A wafer robot's column needs a connector housing at its side. Datum: column axis, underside of the base plate; x toward the housing.

- Column: sheet cylinder, radius 143.5. M4 threads facing +x at y 0, z 34 and 202; facing +y at x 0, z 98 and 189.
- Base plate: top z 12, ends at x 173. Beyond it the housing must be closed below. Its end has a notch, radius 9 about x 177, y 146; over this the rear wall stays open from x 162 to 182, up to z 27. Two light guides, 3.5 mm thick, leave over the plate at x 163 and 167, under the front.
- Lid: 1 mm sheet, M3 screws at (158,19), (203,19), (203,136), (74,136).
- Rear, facing +y: connector plate 132 × 68, centred x 140, z 124, wiring behind it; M3 screws at x 81 and 199, z 102 and 151. Cable clips, M3, at x 76 and 176, z 171. A block 44 × 46 at x 0, z 136, its face at y 143, takes a bracket and must stay open to it.
- Earth screw M4 at (196,100), low down.

The lift's cover, radius 151.5, descends to z 218. Stay within 290 mm of the axis. Clean room, hand-plugged cables; 200 a year.

The column already forms one wall, so I fold the rest from a single 1.5 mm sheet: a front at y 10, an end at x 214 and a long rear wall at y 145. The rear wall runs past the column to x −6, and the front ends in a short tail against it. The four M4 screws go through these two ends.

Stainless 304 needs no coating, so it wipes clean and the earth screw meets bare metal. The blank is laser-cut with all its windows, then folded at 2 mm inside radius, the floor last.

The floor closes only the part beyond the base plate, from x 173 outward. Its bend spans only y 17 to 138; a floor of that width would leave a slot 5.5 mm wide along the front and another along the rear. So behind the bend the floor widens to y 12.5 and 142.5, 1 mm short of each wall so that it folds in between them. It does so from x 209 inward to clear the corner bends, and at the rear only as far as x 184, to clear the wall's opening over the notch. That still leaves the 1 mm gap along each wall, 11 × 5.5 mm open by the notch and 3.5 × 5.5 mm at each of the two corner bends; the buyer must say whether these may stay. Lips 14 mm wide along front and rear carry the lid and stiffen the open top. The top is at z 212, so with the lid the lift's cover still clears it by 5 mm. The far corner, rounded by its bend, lies 257 mm from the axis.

The sheet is too thin for good threads, so M3 and M4 clinch nuts are pressed in.

The part in CadQuery (millimetres):

```python
"""Box cover."""

import cadquery as cq


def grid(xs, ys):
    return [(x, y) for x in xs for y in ys]


def both(size, middle=0):
    return middle - size, middle + size


def shifted(points, dx=0, dy=0):
    return [(x + dx, y + dy) for x, y in points]


CLEARANCE = {2: 2.4, 3: 3.4, 4: 4.5, 5: 5.5, 6: 6.6}
CLINCH_NUTS = {3: (4.2, 0.9, 6.3, 1.5), 4: (5.4, 0.9, 7.9, 2)}  # shank, its length, body, its height
BEND_R = 2  # inside radius of all sheet bends
BASE_X = 346
SHEET_T = 1.5
COVER_T = 1.5
LOWER_R = 142
FIXING_BLOCK, FIXING_Z = (44, 46, 11), {-1: 118, 1: 136}  # by side
BOX_X, BOX_Y, BOX_Z, BOX_TOP, BOX_TAIL, BOX_LIP = 214, 10, 17, 212, (-6, -8), 14  # tails: x of the long side's end, y of the short side's
BOX_FACE = LOWER_R + COVER_T
BOX_BACK = BOX_FACE + SHEET_T
BOX_SIDE_SCREWS, BOX_BACK_SCREWS, BOX_LIPS, BOX_NOTCH = (34, 202), (98, 189), (149, 64), ((162, 182), 27)
BOX_EARTH = (196, 100)  # on its floor
PANEL_SCREWS = [(158, 19), (203, 19), (203, 136), (74, 136)]
PLATE_AT = (140, 124)
PLATE_SCREWS = grid(both(59), (-22, 27))
PLATE_WINDOW = (108, 58)
BOX_CLIPS = [(176, 171, 90), (76, 171, 180)]


def slab(xs, ys, zs):
    size = [abs(b - a) for a, b in (xs, ys, zs)]
    return cq.Workplane("XY", origin=(min(xs), min(ys), min(zs))).box(*size, centered=False)


def angle_section(legs, thick, plane):
    """A bent angle: its outer corner at the plane's origin, its legs along the plane's x and y."""
    bend = BEND_R + thick
    return (
        cq.Workplane(plane)
        .moveTo(bend, 0)
        .lineTo(legs[0], 0)
        .lineTo(legs[0], thick)
        .lineTo(bend, thick)
        .tangentArcPoint((-BEND_R, BEND_R))
        .lineTo(thick, legs[1])
        .lineTo(0, legs[1])
        .lineTo(0, bend)
        .tangentArcPoint((bend, -bend))
        .close()
    )


BOX_BACK_NUTS = shifted(PLATE_SCREWS, *PLATE_AT) + [(x, z) for x, z, _ in BOX_CLIPS]

t, outer = SHEET_T, BEND_R + SHEET_T
edge, lip_end = BOX_TOP - outer, BOX_X - outer - 1
middle, floor_half = (BOX_Y + BOX_BACK) / 2, (BOX_BACK - BOX_Y) / 2 - 2 * outer

box = (
    cq.Workplane("XY", origin=(0, 0, BOX_Z))
    .moveTo(BOX_FACE, BOX_TAIL[1])
    .lineTo(BOX_FACE + t, BOX_TAIL[1])
    .lineTo(BOX_FACE + t, BOX_Y - BEND_R)
    .tangentArcPoint((BEND_R, BEND_R))
    .lineTo(BOX_X - outer, BOX_Y)
    .tangentArcPoint((outer, outer))
    .lineTo(BOX_X, BOX_BACK - outer)
    .tangentArcPoint((-outer, outer))
    .lineTo(BOX_TAIL[0], BOX_BACK)
    .lineTo(BOX_TAIL[0], BOX_FACE)
    .lineTo(BOX_X - outer, BOX_FACE)
    .tangentArcPoint((BEND_R, -BEND_R))
    .lineTo(BOX_X - t, BOX_Y + outer)
    .tangentArcPoint((-BEND_R, -BEND_R))
    .lineTo(BOX_FACE + outer, BOX_Y + t)
    .tangentArcPoint((-outer, -outer))
    .close()
    .extrude(edge - BOX_Z)
)
box = box.union(slab((BOX_X - t, BOX_X), (BOX_Y + outer + 1, BOX_BACK - outer - 1), (edge, BOX_TOP)))
for start, y, way in ((BOX_LIPS[0], BOX_Y, 1), (BOX_LIPS[1], BOX_BACK, -1)):  # lips under the panel
    plane = cq.Plane((start, y, BOX_TOP), (0, way, 0), (-way, 0, 0))
    box = box.union(angle_section((BOX_LIP, outer + 1), t, plane).extrude(-way * (lip_end - start)))

box = box.cut(slab((BOX_X - t, BOX_X), both(floor_half + t, middle), (BOX_Z, BOX_Z + outer + 1)))
floor = cq.Plane((BOX_X, middle, BOX_Z), (-1, 0, 0), (0, 1, 0))  # closes the box where it overhangs the base plate
box = box.union(angle_section((BOX_X - BASE_X / 2, outer + 1), t, floor).extrude(floor_half, both=True))
for start, y in ((BASE_X / 2, BOX_Y + t + 1), (BOX_NOTCH[0][1] + 2, BOX_FACE - 1)):  # widens the floor to 1 from the walls, clear of the corner bends and the notch
    box = box.union(slab((start, BOX_X - outer - t), (y, middle), (BOX_Z, BOX_Z + t)))

top = cq.Workplane("XY", origin=(0, 0, BOX_TOP - t))
side = cq.Workplane("YZ", origin=(BOX_FACE, 0, 0))
back = cq.Workplane("XZ", origin=(0, BOX_BACK, 0))
bottom = cq.Workplane("XY", origin=(0, 0, BOX_Z))

box = (
    box
    .cut(top.pushPoints(PANEL_SCREWS).circle(CLINCH_NUTS[3][0] / 2).extrude(t))
    .cut(side.pushPoints(grid((0,), BOX_SIDE_SCREWS)).circle(CLEARANCE[4] / 2).extrude(t))
    .cut(back.pushPoints(grid((0,), BOX_BACK_SCREWS)).circle(CLEARANCE[4] / 2).extrude(t))
    .cut(back.center(0, FIXING_Z[1]).rect(FIXING_BLOCK[0] + 4, FIXING_BLOCK[1] + 4).extrude(t).edges("|Y").fillet(1))
    .cut(back.center(*PLATE_AT).rect(*PLATE_WINDOW).extrude(t).edges("|Y").fillet(2))  # behind the connector plate
    .cut(slab(BOX_NOTCH[0], (BOX_FACE, BOX_BACK), (BOX_Z, BOX_NOTCH[1])))
    .cut(bottom.pushPoints([BOX_EARTH]).circle(CLINCH_NUTS[4][0] / 2).extrude(t))
    .cut(back.pushPoints(BOX_BACK_NUTS).circle(CLINCH_NUTS[3][0] / 2).extrude(t))
)

result = box
```
